- Design the top closure of a valve's air cylinder. It takes in control air, holds down the closing springs and limits the opening stroke.
- Depths are from the cylinder's top face.
- Cylinder: 26 mm outside, threaded M24 × 0.5 for 5.2 mm, core 23.5 mm.
- Springs: two, nested, both ending 5.2 mm down. Outer: 22.2 mm outside, 17.8 mm inside; inner: 16.6 and 13.0 mm. Together they push 259 N.
- Upper piston: its 9 mm hub must stop 9.0 mm down, and sinks 0.54 mm when the valve shuts. Its 4.5 mm socket, 6 mm deep with a 0.7 mm flare, receives the air without leakage.
- Air fitting: 1/8 NPT on top, 4.2 to 6.2 bar, tightened to 10 N m.
- Total upward load: 640 N.
- Room: a 30 mm circle, up to 12.5 mm above that face.
- −23 to 65 °C, one million cycles; 5,000 a year.

Air port, spring seat, piston stop and air spigot all lie on one axis, so the cap is a turned piece. It is 6061-T6, clear anodised. The load is small for the thread: 640 N / (π × 23.5 × 3.0 / 2) = 6 MPa over the 3 mm engaged.

- **Boss:** 12.6 mm across, it centres the inner spring. Its face, 9 mm down, stops the piston's hub.
- **Port:** the 8.8 mm deep core drilling sinks into the boss, inside the spring. Only a 1.8 mm flange therefore stands above the cylinder.
- **Spigot:** 4.42 mm across and 4.5 mm long, it carries air through a 1.3 mm bore. Its 2.8 × 1 O-ring stays in the straight part of the socket over the whole stroke. 
- **Nose:** a plain 23.45 mm length below the thread runs in the thread's core, starting the fine thread square and centring the spigot.
- **Pin holes:** two of 3.2 mm take a pin spanner.
- **Thread lock:** undoing the air fitting, tightened to 10 N m, could also unscrew the cap, and the springs would throw it off. The M24 thread is therefore set in thread lock. Over the 3 mm engaged, 10 N m shears it at 10,000 N mm / (π × 23.5 × 3.0 × 23.5 / 2) = 3.8 MPa, about half of what a medium-strength grade bears on steel. The grade must be one that also cures on anodised aluminium. A press holds the springs down while the cap is screwed in or out.

CAD program (FreeCAD, mm):

```python
"""Cap."""

import FreeCAD as App
import Part
from FreeCAD import Vector
from math import radians, tan

EDGE = 0.2
LEAD_IN = 0.5
DRILL_POINT = 140
CAP_THREAD = 24  # set in medium-strength thread lock, so that undoing the air fitting doesn't loosen the sprung cap
CAP_RELIEF_D = 23.2
CAP_RELIEF = 1.2
AIR_THREAD = 10.24
AIR_CORE = 8.6
AIR_TAPER = 1 / 16
AIR_TAPPED = 7
AIR_END = round(AIR_THREAD - AIR_TAPER * AIR_TAPPED, 2)  # cut with its taper, drawn plain at its small end
PLAY, REGISTER_PLAY = 0.08, 0.05  # on the diameter of each sliding fit and each register; anodising takes up to 0.035
HOUSING_D = 26
CAP_CORE = 23.5
ROD_BORE = 4.5
CAP_H, CAP_R, PIN_D, PIN_CIRCLE = 1.8, 1.4, 3.2, 15.2
PIN_DEPTH, AIR_DRILLED = 3, 8.8
PLUG_L, SPRING_PILOT, CAP_BOSS_L, SPIGOT_L = 5.2, 12.6, 9, 4.5
NOSE_L = 0.8  # runs in the thread's core: it starts the thread square and centres the spigot
AIR_D = 1.3
SMALL_GLAND = 0.8
SMALL_GROOVE = 1.4
SPIGOT_SEAL_UP = 1.8
NOSE_D = CAP_CORE - REGISTER_PLAY
ROD_D = ROD_BORE - PLAY
SPIGOT_END = CAP_BOSS_L + SPIGOT_L
GROOVE_D = ROD_BORE - 2 * SMALL_GLAND
GROOVE_Z = SPIGOT_SEAL_UP - SPIGOT_END


def turned(*corners):
    """A round feature about z, from the corners (diameter, height) of its half section."""
    points = [Vector(d / 2, 0, z) for d, z in corners]
    section = Part.Face(Part.makePolygon(points + points[:1]))
    return section.revolve(Vector(0, 0, 0), Vector(0, 0, 1), 360)


def rims(piece, *corners):
    """The round edges about z at the corners (diameter, height)."""
    return [edge for edge in piece.Edges if isinstance(edge.Curve, Part.Circle) for d, z in corners
            if abs(2 * edge.Curve.Radius - d) < 1e-3 and (edge.Curve.Center - Vector(0, 0, z)).Length < 1e-3]


def point_length(d):
    return d / 2 / tan(radians(DRILL_POINT / 2))


def drilling(d, depth):
    """A blind hole with its drill point, from the origin down."""
    return turned((0, 0), (d, 0), (d, -depth), (0, -depth - point_length(d)))


cap = turned(
    (AIR_D, -SPIGOT_END), (ROD_D, -SPIGOT_END),
    (ROD_D, GROOVE_Z - SMALL_GROOVE / 2), (GROOVE_D, GROOVE_Z - SMALL_GROOVE / 2),
    (GROOVE_D, GROOVE_Z + SMALL_GROOVE / 2), (ROD_D, GROOVE_Z + SMALL_GROOVE / 2),
    (ROD_D, -CAP_BOSS_L), (SPRING_PILOT, -CAP_BOSS_L),
    (SPRING_PILOT, -PLUG_L), (NOSE_D, -PLUG_L), (NOSE_D, NOSE_L - PLUG_L), (CAP_THREAD, NOSE_L - PLUG_L + EDGE),
    (CAP_THREAD, -CAP_RELIEF), (CAP_RELIEF_D, -CAP_RELIEF), (CAP_RELIEF_D, 0),
    (HOUSING_D, 0), (HOUSING_D, CAP_H), (AIR_D, CAP_H))
cap = cap.makeFillet(CAP_R, rims(cap, (HOUSING_D, CAP_H)))
cap = cap.makeChamfer(LEAD_IN, rims(cap, (SPRING_PILOT, -CAP_BOSS_L)))
cap = cap.makeChamfer(EDGE, rims(cap, (ROD_D, -SPIGOT_END), (NOSE_D, -PLUG_L)))

air_tapping = turned(
    (0, 0), (AIR_THREAD, 0), (AIR_END, -(AIR_THREAD - AIR_END) / 2), (AIR_END, -AIR_TAPPED), (0, -AIR_TAPPED))
cap = cap.cut(air_tapping.translated(Vector(0, 0, CAP_H)))
cap = cap.cut(drilling(AIR_CORE, AIR_DRILLED).translated(Vector(0, 0, CAP_H)))
for x in (PIN_CIRCLE / 2, -PIN_CIRCLE / 2):  # for a pin spanner
    cap = cap.cut(drilling(PIN_D, PIN_DEPTH).translated(Vector(x, 0, CAP_H)))

result = cap
Part.show(result)
```
